Twelve bellows suction cups lift 21 kg cartons, 400 × 290 mm on top, and this plate carries them below a vacuum chamber. A carton may lie up to 25 mm off centre lengthways.

The suction head above is 340 × 220 mm. In its underside is the chamber, 292 × 172 mm and 4 mm deep, with a rubber gasket round it. M6 threads in its rim, from the centre, are at x ±52 and ±156 with y ±97, and at x ±158, y 0. The cups are 60 mm across and hang on hollow stems with an 8 mm long M12 × 1 thread, which must open into the chamber. The vacuum reaches 0.85 bar. Every gram counts at the end of the arm, and the hall is salty and wet. One per robot: 600 a year.

Air pressure loads this plate more than the carton does: 0.085 MPa on 292 × 172 mm presses it into the chamber with 4.3 kN. An 8 mm plate of 6061-T6 then sees about 25 MPa across the middle row of holes and bends 0.2 mm, little beside the chamber's 4 mm. It also gives the stems their full 8 mm of thread.

The plate is laser-cut to 340 × 220 mm with 12 mm corners, then drilled and tapped in a jig and left unpainted.

The cups stand in three rows of four, 90 mm apart lengthways and 75 mm across. They cover 330 × 210 mm, so all stay on a carton that lies 25 mm off, and all stems open into the chamber. Ten 6.6 mm holes take the screws round the gasket.

The model, in build123d:

```python
"""Cup plate."""

from collections import namedtuple
from build123d import *

def grid(xs, ys, centre=(0, 0)):
    return [(centre[0] + x, centre[1] + y) for x in xs for y in ys]


def both(size):
    return (-size, size)


LEAD_IN = 1
PITCH = {3: 0.5, 4: 0.7, 5: 0.8, 6: 1, 8: 1.25, 10: 1.5, 12: 1.75, 16: 2, 20: 2.5, 24: 3}
CLEAR = {3: 3.4, 4: 4.5, 5: 5.5, 6: 6.6, 8: 9, 10: 11, 12: 13.5, 16: 17.5, 20: 22, 24: 26}
HEAD = (340, 220, 20)
HEAD_CORNER = 12
CUP_PLATE = 8
CUPS, CUP_SCREWS = grid((-135, -45, 45, 135), (-75, 0, 75)), grid((-156, -52, 52, 156), both(97)) + grid(both(158), (0,))


def half_section(points):
    """The sketch of a round piece: points (radius, z), or (radius, z, blend) for a rounded corner."""
    with BuildSketch(Plane.XZ) as sketch:
        with BuildLine():
            Polyline([p[:2] for p in points], close=True)
        make_face()
        for p in points:
            if any(p[2:]):
                fillet(sketch.vertices().sort_by_distance((*p[:2], 0))[0], p[2])
    return sketch.sketch


def spun(points, at=Location()):
    with BuildPart() as part:
        revolve(half_section(points), Axis.Z)
    return at * part.part


Feature = namedtuple("Feature", "kind d depth planes other")
HOLES = ("drill", "ream", "tap")


def top(level, plane=Plane.XY):
    return (plane.offset(level), 1)


def feature(kind, d, depth, face, points, other=0):
    plane, way = face
    return Feature(kind, d, depth, [Plane(plane.from_local_coords(p), plane.x_dir, plane.z_dir * way) for p in points or [(0, 0)]], other)


def drilled(d, depth, face, *points):
    return feature("drill", d, depth, face, points)


def tapped(d, depth, face, *points, pitch=None):
    return feature("tap", d, depth, face, points, pitch or PITCH[d])


def pilot(f):
    """Diameter and full depth of the drill that opens a hole."""
    return {"drill": (f.d, f.depth), "ream": (f.d - 0.3, f.depth), "tap": (round(f.d - f.other + 0.01, 1), f.depth + 3 * f.other)}[f.kind]


def cutter(f):
    """The room that one feature takes, below z = 0, or above it for a flat face."""
    if isinstance(f.d, tuple):
        with BuildPart() as part:
            with BuildSketch():
                if f.kind == "face":
                    Rectangle(*f.d)
                elif 2 * f.other < min(f.d):
                    RectangleRounded(*f.d, f.other)
                else:
                    SlotOverall(*f.d)
            extrude(amount=f.depth if f.kind == "face" else -f.depth)
        return part.part
    r, z = f.d / 2, -f.depth
    if f.kind in HOLES:
        d, depth = pilot(f)
        step = {"drill": [], "ream": [(r, z)], "tap": [(r, z), (d / 2, z)]}[f.kind]
        return spun([(0, 3), (r, 3), *step, (d / 2, -depth), (0, -depth - 0.3 * d)])
    return spun({"face": [(0, 0), (r, 0), (r, -z), (0, -z)],
                 "seat": [(0, 0), (r + LEAD_IN, 0), (r, -LEAD_IN), (r, z), (0, z)],
                 "spigot": [(r - LEAD_IN, 0), (f.other / 2, 0), (f.other / 2, z), (r, z), (r, -LEAD_IN)],
                 "channel": [(r - f.other / 2, 0), (r + f.other / 2, 0), (r + f.other / 2, z), (r - f.other / 2, z)]}.get(f.kind.replace("spot", "face"), [(0, 0), (r, 0), (r, z), (0, z)]))


def machine(features):
    """Cuts the features from the piece being built."""
    for holes in (False, True):
        if tools := [plane * tool for f in features if (f.kind in HOLES) == holes for tool in [cutter(f)] for plane in f.planes]:
            add(tools, mode=Mode.SUBTRACT)


def panel(length, width, corner, *holes):
    """A flat blank; each of holes is (diameter or window, places)."""
    with BuildSketch() as sketch:
        RectangleRounded(length, width, corner)
        for size, places in holes:
            with Locations(*places):
                RectangleRounded(*size, mode=Mode.SUBTRACT) if isinstance(size, tuple) else Circle(size / 2, mode=Mode.SUBTRACT)
    return sketch.sketch


def cup_plate_blank():
    return panel(*HEAD[:2], HEAD_CORNER)


CUP_PLATE_HOLES = [drilled(CLEAR[6], CUP_PLATE + 1, top(CUP_PLATE), *CUP_SCREWS), tapped(12, CUP_PLATE + 2, top(CUP_PLATE), *CUPS, pitch=1)]
blank = cup_plate_blank()
thickness = CUP_PLATE
features = CUP_PLATE_HOLES
start = 0

with BuildPart() as part:
    extrude(Plane.XY.offset(start) * blank, amount=thickness, dir=(0, 0, 1))
    machine(features)

result = part.part
```
